- Closes the back of a servo motor and holds its rear bearing and resolver; 300 a year.
- Datum: the rear end of the aluminium motor tube, 44 mm bore. A cap with a 47 mm bore continues for 2 mm behind it, then narrows to 44.
- Bearing 10 x 26 x 8: from 20 to 12 mm in front. A wave spring behind it, 1 mm thick when fitted, preloads it with 40 N. The shaft grows as it warms.
- Resolver stator 26.5 x 16: from 6 in front to 10 behind.
- A 13.4 x 5.4 power socket passes through 17.9 mm below the axis. A 4.4 mm sensor sleeve passes 18 mm to one side.
- M3 screws enter through the tube: two that hold the cap, 38 degrees either side of the top, 8 in front; one for earth at the top, 4.5 in front.

Bearing and resolver must share one axis, so I turn both seats in one piece of aluminium 6061-T6, the tube's metal, which also expands with it. It is left bare so that the earth screw makes contact.

A 43.95 x 20 spigot fits the tube, and a 46.8 x 2 flange stops against the tube's end, inside the cap. The bearing seat is 26.01 and 9 deep: the outer ring can slide against the wave spring as the shaft grows. A 20 mm land, 5 long, backs the spring and separates it from the resolver's 26.5 seat. Behind the flange only a 30 mm collar goes on round the resolver, which leaves the cap free for wires.

The socket's slot, 13.5 x 5.5, is milled right through and just misses that collar. It leaves 0.9 mm to the outside, enough where the tube backs it. At the spigot's front edge a 0.8 chamfer would thin this to 0.1 mm, a sliver that can break off into the motor. So the chamfer is only 0.3, which leaves 0.6 mm and still leads the spigot into the tube. The M3 threads are radial and blind.

CAD program (build123d, mm):

```python
"""Rear bracket, built along z with y up.

z = 0 is its front face, 20 mm in front of the tube's rear end. The Y_ values are places along the whole machine, where that face is at 470.
"""

import math
from build123d import *

def polar(radius, angle):
    return radius * math.cos(math.radians(angle)), radius * math.sin(math.radians(angle))


def length_of(steps):
    return sum(step[1] for step in steps)


EARTH_TAP = (3, 5.2)
CAP_TAP = (3, 6.2)
PITCH = {2.5: 0.45, 3: 0.5, 4: 0.7, 5: 0.8, 6: 1, 8: 1.25}
SPIGOT_PLAY = 0.05
STATOR_D = 44
Y_REAR_BRACKET = 470
RESOLVER_D = 26.5
RESOLVER_L = 16
REAR_BRACKET = [(STATOR_D - SPIGOT_PLAY, 20, 0.3, 0), (46.8, 2), (30, 8, 0, 0.4)]  # a larger front chamfer would leave a sliver outside the socket's slot
REAR_BRACKET_BORE = [(26.01, 9, 0.5, 0), (20, 5), (RESOLVER_D, RESOLVER_L, 0, 0.4)]  # the bearing floats against the wave spring as the motor warms
THERMISTOR_AT, WIRE_D = (18, 0), 4.5
MOTOR_PLUG_AT = (0, -17.9)
MOTOR_PLUG_SLOT = (13.5, 5.5)
Y_EARTH = 485.5
CAP_SCREW_ANGLES = (52, 128)
Y_CAP_SCREWS = 482


def corners(steps, start=0, bore=False):
    """The corners (radius, z) of a stepped shaft or bore."""
    points, z, way = [], start, 1 if bore else -1
    for d, length, *chamfers in steps:
        r0, r1 = (v / 2 for v in (d if isinstance(d, tuple) else (d, d)))
        c0, c1 = chamfers or (0, 0)
        for point in (r0 + way * c0, z), (r0, z + c0), (r1, z + length - c1), (r1 + way * c1, z + length):
            if not points or math.dist(point, points[-1]) > 1e-6:
                points.append(point)
        z += length
    return points


def half_section(outside, inside=None, start=0):
    with BuildSketch(Plane.XZ) as section:
        with BuildLine():
            Polyline(corners(outside, start) + corners(inside or [(0, length_of(outside))], start, True)[::-1], close=True)
        make_face()
    return section.sketch


def radial(angle, radius, z):
    """A place on a round piece, with its z pointing outward."""
    return Plane((*polar(radius, angle), z), x_dir=(0, 0, 1), z_dir=(*polar(1, angle), 0)).location


def tapped(d, depth):
    """A blind tapped hole, with the drilled run-out under the thread."""
    Hole(d / 2, depth)
    Hole((d - PITCH[d]) / 2, depth + 1.6 * PITCH[d])


def cut_section(section, z0, z1):
    extrude(section.moved(Pos(0, 0, z0)), z1 - z0, dir=(0, 0, 1), mode=Mode.SUBTRACT)


def motor_plug_section(less=0):
    with BuildSketch() as section:
        with Locations(MOTOR_PLUG_AT):
            SlotOverall(*(size - less for size in MOTOR_PLUG_SLOT))
    return section.sketch


with BuildPart() as piece:
    revolve(half_section(REAR_BRACKET, REAR_BRACKET_BORE), Axis.Z)
    cut_section(motor_plug_section(), 0, length_of(REAR_BRACKET))
    with Locations(THERMISTOR_AT):
        Hole(WIRE_D / 2)
    with Locations(radial(90, STATOR_D / 2, Y_EARTH - Y_REAR_BRACKET)):
        tapped(*EARTH_TAP)
    with Locations([radial(angle, STATOR_D / 2, Y_CAP_SCREWS - Y_REAR_BRACKET) for angle in CAP_SCREW_ANGLES]):
        tapped(*CAP_TAP)

result = piece.part
```
